A small monitor hangs on a jointed arm beside a milling machine. This is the arm's first link, from the pivot on the frame to the elbow. 300 a year.

Datum: pivot axis, on the link's underside; x toward the elbow; mm.

- Pivot: a collar 15 across under the link. An M5 button screw, 12 long, clamps the link to it and needs at least 5 of thread in the collar.
- Elbow at x 64: the second link turns on top, over a 1 mm washer, about an M5 screw that must hold in this link. Its end is square, 16 wide, and centred on the elbow.
- The elbow must stop about 60° short of straight, or the monitor reaches the moving head.
- Monitor and second link weigh 0.37 kg, at most 128 from the pivot. A careless push of 20 N can come at the monitor's edge, up to 218 from the pivot.

The load at the pivot is 0.37 × 9.81 × 0.128 + 20 × 0.218 = 4.8 N m. A flat bar of 6061-T6, 16 x 6 mm with round ends, carries it. At the 5.5 mm pivot hole the section is 10.5 x 6 mm, so the stress is 4,800/(10.5 × 6²/6) = 76 MPa, well under the alloy's yield. It is milled in the vise and left bare.

At 6 mm thick it leaves the pivot's screw 6 mm of thread in the collar. The elbow hole is tapped right through, so that screw needs no nut below.

The elbow's stop is a 4 mm dowel, pressed into a reamed hole 11.5 mm short of the elbow. The second link's square end meets it when 11.5 × cos a = 8 + 2, so a = 29.6° past the right angle, which is 60.4° short of straight. A pin there costs one hole and leaves the bar a plain shape.

The part in CadQuery (millimetres):

```python
"""Inner link."""

import cadquery as cq

CLEARANCE = {3: 3.4, 4: 4.5, 5: 5.5, 6: 6.6}
LEAD_IN = 0.5

SMALL_DOWEL_D = 4
DOWEL_FIT = 0.02  # dowel-pin reamers are so much under and over size
LINK_W = 16
LINK_T = 6
INNER_LINK_L = 64
ELBOW_STOP_AT = 11.5  # a dowel in the inner link stops the elbow before the monitor can reach the head's path
PIVOT_SCREW_M, ELBOW_SCREW_M = 5, 5

dowel_d = SMALL_DOWEL_D - DOWEL_FIT

link = (
    cq.Workplane("XY")
    .center(INNER_LINK_L / 2, 0)
    .slot2D(INNER_LINK_L + LINK_W, LINK_W)
    .extrude(LINK_T)
    .faces(">Z")
    .workplane(origin=(INNER_LINK_L, 0, 0))
    .hole(ELBOW_SCREW_M)  # tapped M5 at the elbow
    .faces(">Z")
    .workplane(origin=(0, 0, 0))
    .hole(CLEARANCE[PIVOT_SCREW_M])
    .faces(">Z")
    .workplane(origin=(INNER_LINK_L - ELBOW_STOP_AT, 0, 0))
    .cskHole(dowel_d, dowel_d + 2 * LEAD_IN, 90)
)

result = link
```
